Two plastic shells form a cleaning robot's sprung front, and one part behind them has to make them move together. With heights from the floor and widths from the centreline, the shells' bosses for 3.5 mm screws stand at ±110, heights 62, 126, 178 and 280. Four shoulder screws with M5 threads, on which everything slides 5 mm, enter from behind at ±95, heights 94 and 240. A charging block passes through the middle within ±55, heights 75 to 105, and a camera looks out within ±15, heights 240 to 295. The worst blow is 290 N on one screw boss. 3,000 a year.

All eight bosses and four guides lie in one plane, so a flat plate does the job with no bends. I laser-cut it from 5 mm aluminium 5052-H32, which keeps the moving mass low.

The thickness comes from the guides: M5 tapped straight into the plate gets six turns of thread, and no nuts are needed in front, where the shells leave little room.

The shape is an H. Two legs, 40 mm wide, join the screws on each side. A bar between heights 150 and 202 ties them, and leaves the middle open below for the charging block and above for the camera.

The worst blow lands on a top boss, 40 mm above the nearest guide. Across the leg at that guide's hole, 290 N × 40 mm over 35 × 5²/6 = 146 mm³ is about 80 MPa, against a yield of about 190 MPa. The shells' screws pass through 4.5 mm holes, which give room to line the shells up.

CAD program (build123d, mm):

```python
"""Bumper carrier. Ties the two bumper shells together and rides on the guide pins"""

import math
from build123d import *

SIDES = (-1, 1)                                # left, right


def across(*spots):
    """Each spot (y, z) and its image on the other side."""
    return [(side * y, z) for y, z in spots for side in SIDES]


CARRIER_X, CARRIER_T = -292.5, 5
UPPER_BOSSES, LOWER_BOSSES = across((110, 178), (110, 280)), across((110, 62), (110, 126))
GUIDES = across((95, 94), (95, 240))
MAST_X = -270.5


def point(axis, u, v, w):
    return Vector(*{"z": (u, v, w), "x": (w, u, v), "y": (u, w, v)}[axis])


def tan(degrees):
    return math.tan(math.radians(degrees))


def outline(corners, w=0.0, axis="z", inset=0.0):
    """A closed sketch through corners (u, v) or (u, v, radius), drawn in by inset."""
    spots = [Vector(*c[:2]) for c in corners]
    hand = math.copysign(1, sum(a.cross(b).Z for a, b in zip(spots, spots[1:] + spots[:1])))
    ends = []
    for k, spot in enumerate(spots):
        come, go = (spot - spots[k - 1]).normalized(), (spots[(k + 1) % len(spots)] - spot).normalized()
        spot += Vector(-come.Y - go.Y, come.X + go.X) * (hand * inset / (1 + come.dot(go)))
        r = corners[k][2] if len(corners[k]) > 2 else 0
        if r:
            r, half = max(r - inset * math.copysign(1, hand * come.cross(go).Z), 0.2), math.acos(come.dot(go)) / 2
            ends.append((spot - come * r * math.tan(half), spot + (go - come).normalized() * r * (1 / math.cos(half) - 1), spot + go * r * math.tan(half)))
        else:
            ends.append((spot,))
    ends, edges = [[point(axis, p.X, p.Y, w) for p in end] for end in ends], []
    for end, following in zip(ends, ends[1:] + ends[:1]):
        if len(end) == 3:
            edges.append(Edge.make_three_point_arc(*end))
        if (end[-1] - following[0]).length > 1e-6:
            edges.append(Edge.make_line(end[-1], following[0]))
    return Wire(edges)


def prism(corners, w0, w1, draft=0.0, axis="z", inset=0.0):
    """An outline extruded from w0 to w1; it narrows toward w1 by the draft."""
    if draft:
        return Solid.make_loft([outline(corners, w0, axis, inset), outline(corners, w1, axis, inset + abs(w1 - w0) * tan(draft))], ruled=True)
    return Solid.extrude(Face(outline(corners, w0, axis, inset)), point(axis, 0, 0, w1 - w0))


def peg(u, v, w0, w1, d, draft=0.0, axis="z"):
    """A round boss, pin or hole of diameter d at w0."""
    seat, high = Plane(point(axis, u, v, w0), z_dir=point(axis, 0, 0, w1 - w0)), abs(w1 - w0)
    return Solid.make_cone(d / 2, d / 2 - high * tan(draft), high, seat) if draft else Solid.make_cylinder(d / 2, high, seat)


def holes(spots, w0, w1, d, axis="z"):
    return [peg(u, v, w0, w1, d, axis=axis) for u, v in spots]


def grow(*features):
    add(list(features))


def cut(*features):
    add(list(features), mode=Mode.SUBTRACT)


with BuildPart() as part:
    grow(prism([(-120, 52, 6), (-80, 52, 6), (-80, 150, 8), (80, 150, 8), (80, 52, 6), (120, 52, 6),
                (120, 290, 6), (80, 290, 6), (80, 202, 8), (-80, 202, 8), (-80, 290, 6), (-120, 290, 6)], CARRIER_X, CARRIER_X + CARRIER_T, axis="x"))
    cut(*holes(UPPER_BOSSES + LOWER_BOSSES, CARRIER_X, MAST_X, 4.5, "x"), *holes(GUIDES, CARRIER_X, MAST_X, 5, "x"))

result = part.part
```
